Each leg of a planar positioning platform ends in a bought ball joint, and this part joins it to the stage below. Measured from the centre of the stage's 45 × 45 mm table (z = 0), the table has M2 threads at x, y = ±12.5 mm, usable for 2.65 mm, and at x = ±10, y = 0 two holes into which 2 mm pins, 5 mm long, slip by half their length. The joint sits on the same centre. It has a 25 mm flange, a 16 mm pilot reaching 5 mm below the flange, and three M2 screws on a 19.4 mm circle, the first at +y, which reach 4 mm below the flange's seat. It must stay centred, since its position sets the platform's accuracy. It takes 7 N downward and 5 N sideways, 2 mm above its seat. We build 120 a year.

The joint's pilot sets the thickness. At 5 mm it would touch the table, so the plate is 6 mm thick and leaves 1 mm beneath. A 16.06 mm bore centres the joint, with a small lead-in at its mouth.

The outline follows the table, 45 mm square with 2 mm corners. The table screws sit in counterbores with a seat at 3 mm: an M2 × 5 enters the table by 2 mm, and its head lies 1 mm under the surface. The counterbores clear the joint's flange by 3.1 mm, so the plate can be unscrewed with the joint in place.

Pins press into 1.98 mm holes that go through. About 1 mm of metal remains between them and the bore, which is enough for a locating pin under 5 N. I mill the plate from 6061-T6, with outline, bore and holes from above in one clamping so that pins and joint share one reference; then it is tumbled and anodised.

CAD program (CadQuery, mm):

```python
"""Leg plate."""

import cadquery as cq

M1_6, M2, M2_5, M3, M4 = 1.6, 2, 2.5, 3, 4
CLEAR = {M1_6: 1.8, M2: 2.2, M2_5: 2.7, M3: 3.4, M4: 4.5}
COUNTERBORE = {M1_6: 3.2, M2: 4.2, M2_5: 5, M3: 6, M4: 8}
STAGE_W = 45
STAGE_R = 2
DOWEL_Y = 10
DOWEL_PRESS_D = 1.98
TABLE_SCREW = 12.5
TABLE_SEAT = 3
LEGS = (0, 120, 240)
LEG_PLATE_T = 6
JOINT_PCD = 19.4
JOINT_PILOT_D = 16
PILOT_PLAY = 0.06
LEAD_IN = 0.3

CROSS_DOWELS = [(-DOWEL_Y, 0), (DOWEL_Y, 0)]  # over the two pin holes in the stage's table

bore = JOINT_PILOT_D + PILOT_PLAY

plate = (
    cq.Workplane("XY")
    .rect(STAGE_W, STAGE_W)
    .extrude(LEG_PLATE_T)
    .edges("|Z")
    .fillet(STAGE_R)
    .faces(">Z")
    .workplane(origin=(0, 0, LEG_PLATE_T))
    .rarray(2 * TABLE_SCREW, 2 * TABLE_SCREW, 2, 2)
    .cboreHole(CLEAR[M2], COUNTERBORE[M2], LEG_PLATE_T - TABLE_SEAT)
    .pushPoints(CROSS_DOWELS)
    .hole(DOWEL_PRESS_D)
    .polarArray(JOINT_PCD / 2, 90, 360, len(LEGS))
    .hole(M2)
    .pushPoints([(0, 0)])
    .cskHole(bore, bore + 2 * LEAD_IN, 90)
)

result = plate
```
